We need the corner post that joins the lower frame of an amphibious robot to its upper ring. Take as datum the point where the post's axis meets the lower frame's flat top, 25 mm in from the side face and 30 mm from the end face. Two 50 mm wide box tubes meet flush there.

The upper ring's two pipes, 48 mm in diameter with 3 mm walls, end in a mitred corner, and neither runs past it. Their axes meet at a point 41 mm outboard of the datum, 135 mm toward the vehicle's middle and 214 mm up. Both are level, one running along the vehicle and one across. All this is welded 6061. Thin side and end panels will be set to suit your outside size.

At peak drive torque the ring is pushed sideways with up to 1.6 kN at each corner. Mud and spray reach everything. Twenty a year.

The post has to reach a mitred corner of two pipes at a compound slope, about 33 degrees off vertical. A round tube suits that, because it has no face to line up. I use 6061-T6 like the frame, 44 mm in diameter with a 3 mm wall. Being slimmer than the 48 mm pipes, it can get a full saddle on them, and its wall matches theirs for welding.

The foot is mitred level to stand flat across the two box tubes. The head is coped twice, once for each pipe, at 48.3 mm so that it slips on with a small weld gap. Each cut stops at the pipes' mitre plane, which stands upright through the corner at 45 degrees to both; a template wrapped round the tube marks the line. Cuts that ran on past the corner, where there is no pipe, would leave gaps round more than half of the tube. Measured along the post, these would be up to 32 mm on the side toward the vehicle's end and 10 mm on the outboard side, and no weld can bridge those.

With both ends welded, 1.6 kN over a length of 246 mm gives 1,600 x 0.246 / 2 = 197 N m. The tube's section modulus is 3,710 mm³, so the stress is 53 MPa, about half of what 6061 keeps beside a weld. At the head this holds only with the saddle whole and welded all round. Sawing and coping need no tooling, and the post is painted with the upper ring.

CAD program (CadQuery, mm):

```python
"""Left post, for the front left and rear right corners; the other two take its mirror image.
The origin is the brief's datum, but z runs up the post's own sloping axis."""

from math import hypot
import cadquery as cq

SEAM_GAP = 0.3
RAIL_H = 76
WALL = 3
RAIL_X = 440
RAIL_Z = 660
TOP_D, TOP_X, TOP_Y, TOP_Z = 48, 481, 965, 912
POST_D, POST_Y = 44, 1100
POST_COPE = 10
DECK_Z = RAIL_Z + RAIL_H / 2
SLOPE_L = hypot(POST_Y - TOP_Y, TOP_Z - DECK_Z)
POST_L = hypot(TOP_X - RAIL_X, SLOPE_L) - POST_COPE


def along(a, b):
    """The place of a tube that runs from a to b: z along it, x in the upright plane through it."""
    way = (b - a).normalized()
    return cq.Plane(origin=a, xDir=way.cross(cq.Vector(0, 0, 1)).cross(way), normal=way)


def half_space(at, way):
    """A block that fills the side of the plane through at that way points to."""
    return cq.Workplane(cq.Plane(origin=at, normal=way)).rect(1000, 1000).extrude(500)


def notch(place, at, way, beside, d):
    """The saddle for a pipe of diameter d that runs that way from a mitred corner; it stops at the mitre plane with the pipe beside it."""
    spot = place.toLocalCoords(at)
    run, mitre = (place.toLocalCoords(at + v) - spot for v in (way, way - beside))
    pipe = cq.Workplane(cq.Plane(origin=spot, normal=run)).circle(d / 2).extrude(150, both=True)
    return pipe.intersect(half_space(spot, mitre))


def level_foot(place):
    return half_space(cq.Vector(0, 0, 0), place.toLocalCoords(place.origin + cq.Vector(0, 0, 1)))


def post_place(hand):
    return along(cq.Vector(RAIL_X, hand * POST_Y, DECK_Z), cq.Vector(TOP_X, hand * TOP_Y, TOP_Z))


hand = -1

place, node = post_place(hand), cq.Vector(TOP_X, hand * TOP_Y, TOP_Z)
post = (
    cq.Workplane("XY", origin=(0, 0, -POST_D))
    .circle(POST_D / 2)
    .circle(POST_D / 2 - WALL)
    .extrude(POST_L + POST_D)
    .intersect(level_foot(place))
)
across, lengthways = cq.Vector(-1, 0, 0), cq.Vector(0, -hand, 0)  # the ways that the two pipes run from their corner
for way, beside in ((across, lengthways), (lengthways, across)):
    post = post.cut(notch(place, node, way, beside, TOP_D + SEAM_GAP))

result = post
```
